This toothed cup is the spring at the heart of a ratio 30 strain wave reducer. Its open rim is the datum.

An oval bearing, 19 mm in mean diameter, fills the rim from 0.3 to 3.3 mm. It springs the rim out by 0.25 mm at two opposite places and in by as much between. Its nose is 18.9 mm across. The fixed ring has 62 teeth from -0.2 to 4.8 mm, with tips on 20.04 mm and roots on 20.6 mm; the unsprung cup must slide through it, closed end first.

That end sits without play in a hub's 10 mm socket, mouth at 16.3 mm and floor at 18.1 mm. Four M2 screws come from inside, on a 5.8 mm circle at 0° and every 90°. Two 1.5 mm pins stand on a 7 mm circle at 45° and 225°.

Torque peaks at 3.3 N m. The rim must survive 10,000 hours at 3,500 input rpm, in grease. 1,500 a year.

Two bends per input turn make 4.2 billion reversals, so bending stress rules. The cup is bored from 42CrMo4 bar, already hardened and tempered. It is ground inside while still thick, thinned on a plug, hobbed and polished, because scratches start cracks.

Ratio 30 with 62 ring teeth gives 60 here, on 20 mm. The wall is 0.12 mm, with 0.13 mm under the teeth. Gaps 0.45 mm wide at the root, with 0.2 mm radii, share out the bending. I estimate 290 MPa at the roots, to be tested.

The 0.12 mm diaphragm carries the torque: 3,300 / (2π x 5.6² x 0.12) = 140 MPa in shear where the boss fillet ends. A small 10.01 mm boss leaves it a wide ring to flex in.

Sprung, the cup becomes a cone that opens at the rim. So the tooth tips fall by 0.035 mm in radius there, and the teeth are 0.03 mm thinner. A 19.1 mm bell mouth lets the bearing's nose in.

CAD program (CadQuery, mm):

```python
"""Flexspline. The cup in its free, round shape, as it is cut; the wave generator springs its rim oval. z = 0 is the rim."""

import math
import cadquery as cq

edge = 0.2  # chamfer on plain edges
press = 0.01  # what centres the gear is this much over its bore, both to IT5
M2_clear = 2.2
ratio = 30
module = 0.3  # of the hob; the shift puts the teeth on a 20 mm circle
cup_teeth = 2 * ratio
shift = 3.35
cup_tip_d = 20
gap_w, gap_angle, root_r = 0.45, 34, 0.2  # the gap that the hob generates at this shift
cup_root_d = module * (cup_teeth + 2 * (shift - 1.25))
tip_relief, flank_relief = 0.035, 0.03  # the sprung cup is a cone, so its teeth are this much lower and thinner at the rim than over the balls
socket_r = 0.5
cup_bore, cup_wall, cup_l = 19, 0.12, 18.1
bell_d, bell_l = 19.1, 0.2  # lead-in at the rim
diaphragm_t, knuckle_r = 0.12, 0.5
band_l, band_run_out = 4.5, 0.7
boss_d, boss_t, boss_fillet, boss_bore = 10, 2.6, 0.6, 2
boss_circle = 5.8
boss_screw_count = 4
pin_circle = 7
pin_d = 1.5
pin_start = 45
flex_w = 3
flex_inside_rim = 0.3
ball_plane = flex_inside_rim + flex_w / 2  # above the cup's rim


def outline(*corners):
    """Points (radius, z) of a turned section, from corners (diameter, z) or (diameter, z, chamfer)."""
    points = [cq.Vector(c[0] / 2, c[1]) for c in corners]
    out = []
    for k, (corner, p) in enumerate(zip(corners, points)):
        ends = (points[k - 1], points[(k + 1) % len(points)])
        out += [p + (q - p).normalized() * corner[2] for q in ends] if len(corner) > 2 else [p]
    return [(p.x, p.y) for p in out]


def circle_at(part, d, z):
    """The round edge of that diameter at that height."""
    return part.edges("%CIRCLE").filter(lambda e: abs(e.radius() - d / 2) < 1e-6 and abs(e.Center().z - z) < 1e-6)


def tooth_gap(z, width):
    """The gap between two teeth of the flexspline, on +X; width is between its flanks, drawn on to the root."""
    root, over = cup_root_d / 2, (cup_tip_d + module) / 2
    mouth = width / 2 + (over - root) * math.tan(math.radians(gap_angle))
    corners = [(root, -width / 2), (over, -mouth), (over, mouth), (root, width / 2)]
    gap = cq.Wire.makePolygon([cq.Vector(x, y, z) for x, y in corners], close=True)
    return gap.fillet2D(root_r, sorted(gap.Vertices(), key=lambda v: v.Center().x)[:2])


floor, wall_d, pilot_d = cup_l - boss_t, cup_bore + 2 * cup_wall, boss_d + press
back = floor + diaphragm_t
blank = outline(
    (cup_bore, bell_l), (bell_d, 0), (cup_tip_d - 2 * tip_relief, 0, edge), (cup_tip_d, ball_plane), (cup_tip_d, band_l), (wall_d, band_l + band_run_out),
    (wall_d, back), (pilot_d, back), (pilot_d, cup_l, socket_r), (boss_bore, cup_l), (boss_bore, floor), (cup_bore, floor))
at_rim, over_balls = tooth_gap(0, gap_w + flank_relief), tooth_gap(ball_plane, gap_w)

part = cq.Workplane("XZ").polyline(blank).close().revolve(360, (0, 0, 0), (0, 1, 0))
for d, z, r in ((cup_bore, floor, knuckle_r), (wall_d, back, knuckle_r + cup_wall), (pilot_d, back, boss_fillet)):
    part = circle_at(part, d, z).fillet(r)

relieved = cq.Solid.makeLoft([at_rim, over_balls], True)
straight = cq.Solid.extrudeLinear(over_balls, [], cq.Vector(0, 0, band_l + band_run_out - ball_plane))
gap = cq.Workplane(obj=relieved).union(cq.Workplane(obj=straight)).val()
part = part.cut(cq.Workplane("XY").polarArray(0, 0, 360, cup_teeth).eachpoint(lambda loc: gap.moved(loc)))

result = (
    part.copyWorkplane(cq.Workplane("XY", origin=(0, 0, cup_l)))
    .polarArray(boss_circle / 2, 0, 360, boss_screw_count)
    .hole(M2_clear, boss_t)
    .polarArray(pin_circle / 2, pin_start, 360, 2)
    .hole(pin_d, boss_t)
)
```
